- Crossbar, one of two alike, that keeps the two side frames of a drone's landing gear from spreading.
- Sits at each end in a plastic tee with a socket 20.5 mm deep and 16.25 mm across at its floor. The tee is screwed to its side frame, whose legs are bolted to the drone's body and clamped to its tank. The floors are 532.6 mm apart.
- Each tee has a 3.2 mm hole, 11.5 mm from its floor, for a 2.9 mm tapping screw 6.5 mm long. The socket's wall there is about 2 mm. Both holes face up.
- Load: the legs lean 20 degrees outward. With the full 27.4 kg on one corner, that pulls along the bar with 269 N × tan 20° = 98 N.
- It must come out with a hand tool when bent.
- Wet crops, mud and spray.
- 800 a year.

A pull of 98 N is nothing for a bar this thick, so mass and the screws decide. A solid 16 mm rod in aluminium would weigh 289 g. A tube with a 1.5 mm wall weighs 98 g and is stressed to only 1.5 MPa by the pull, at its screw holes. It also has more than half of the rod's stiffness in bending, which counts when the bar catches on a stump.

I take drawn 6061 tube, 16 mm outside, sawn to 532.6 mm so that it bottoms in both sockets and sets the track of the skids by itself. It is anodised.

Each end has a 2.3 mm pilot hole, 11.5 mm in, through the upper wall only. The screw passes 2 mm of plastic and has 4.5 mm left, enough to cut its thread right through the tube's wall. With its two screws out, the bar comes free once one tee is moved outward by the 20.5 mm depth of its socket. The tee moves only with its side frame, so the other crossbar's screw in that frame must come out too, and the frame's legs must be undone from the body and the tank. Hand tools do all of it, with the battery off, the tank empty, and drone and tank propped up.

CAD program (FreeCAD, mm):

```python
"""Brace. It lies along z, with one end at z = 0; the side that faces up on the drone is -y here."""

import FreeCAD as App
import Part
from FreeCAD import Vector

ARM_Z = 540
PLATE_T = 2
ROOT_H = 40
PLATE_Z = ARM_Z - ROOT_H / 2 - PLATE_T
LEG_D = 16
LEG_WALL = 1.5
SKID_Z = 16
LEG_TOP, LEG_FOOT = Vector(55.7, 115, PLATE_Z), Vector(65.5, 300, SKID_Z)
LEG_UP = (LEG_TOP - LEG_FOOT).normalize()
RUNG_Z = 79
TEE_FLOOR = 10.5
TEE_SCREW = 22
TAPPING_PILOT = 2.3


def drill(shape, at, along, d, depth):
    """Takes a hole out of the shape."""
    return shape.cut(Part.makeCylinder(d / 2, depth, at, along))


def leg_point(z):
    return LEG_FOOT + LEG_UP * ((z - LEG_FOOT.z) / LEG_UP.z)


RUNG = leg_point(RUNG_Z)
BRACE_L = 2 * (RUNG.y - TEE_FLOOR)


def tube(d, wall, length):
    outer = Part.makeCylinder(d / 2, length)
    inner = Part.makeCylinder(d / 2 - wall, length)
    return outer.cut(inner)


BRACE_SCREWS = (TEE_SCREW - TEE_FLOOR, BRACE_L + TEE_FLOOR - TEE_SCREW)

piece = tube(LEG_D, LEG_WALL, BRACE_L)
for z in BRACE_SCREWS:
    piece = drill(piece, Vector(0, 0, z), Vector(0, -1, 0), TAPPING_PILOT, LEG_D)

result = piece
Part.show(result)
```
